Design the seat of a check valve that lets oil into the pressure chamber of a belt tensioner's damper and shuts when the pressure rises.

A steel ball of 4 mm closes it from the chamber's side and can lift 0.3 mm. The seat goes into the foot of a hardened steel sleeve, in a bore of 11 mm, 3.4 mm deep; a sheet-metal brim of 0.4 mm lies at the bottom of that bore and must be clamped. The sleeve's foot stands on an aluminium floor, with an oil channel 3 mm wide running across its centre.

Peak pressure is 300 bar. The only other way out of the chamber is a leak gap of 0.31 mm², and the open valve should pass at least three times that area. Make 100,000 a year.

The ball will hammer this piece for the life of the engine, so it is 16MnCr5, cold formed with its cone coined, pierced, case hardened and ground on the rim.

A disc 3 mm thick fills the bore and clamps the brim, and the floor behind it takes the pressure. At 11.03 mm across it is a 0.03 mm press fit, with a 0.2 mm chamfer on the leading edge.

The cone is 90°. A 4 mm ball touches it on a circle of 4 × cos 45° = 2.83 mm. The passage is 2.2 mm and the cone's mouth 3.4 mm, so the contact lies well inside both edges. At 300 bar the ball presses with 30 × 6.3 = 189 N.

Lifted 0.3 mm, it opens π × 2.83 × 0.3 × sin 45° = 1.9 mm², six times the leak gap. The passage, at 3.8 mm², doesn't throttle that.

CAD program (CadQuery, mm):

```python
"""Valve seat."""

import cadquery as cq

TUBE_EDGE = 0.2
VALVE_D = 11
VALVE_T = 3
PASSAGE_D = 2.2
VALVE_MOUTH_D = 3.4
STEEL_PRESS = 0.03

seat = (
    cq.Workplane("XY")
    .circle((VALVE_D + STEEL_PRESS) / 2)
    .extrude(VALVE_T)
    .faces(">Z")
    .edges()
    .chamfer(TUBE_EDGE)
    .faces(">Z")
    .workplane()
    .cskHole(PASSAGE_D, VALVE_MOUTH_D, 90)
)

result = seat
```
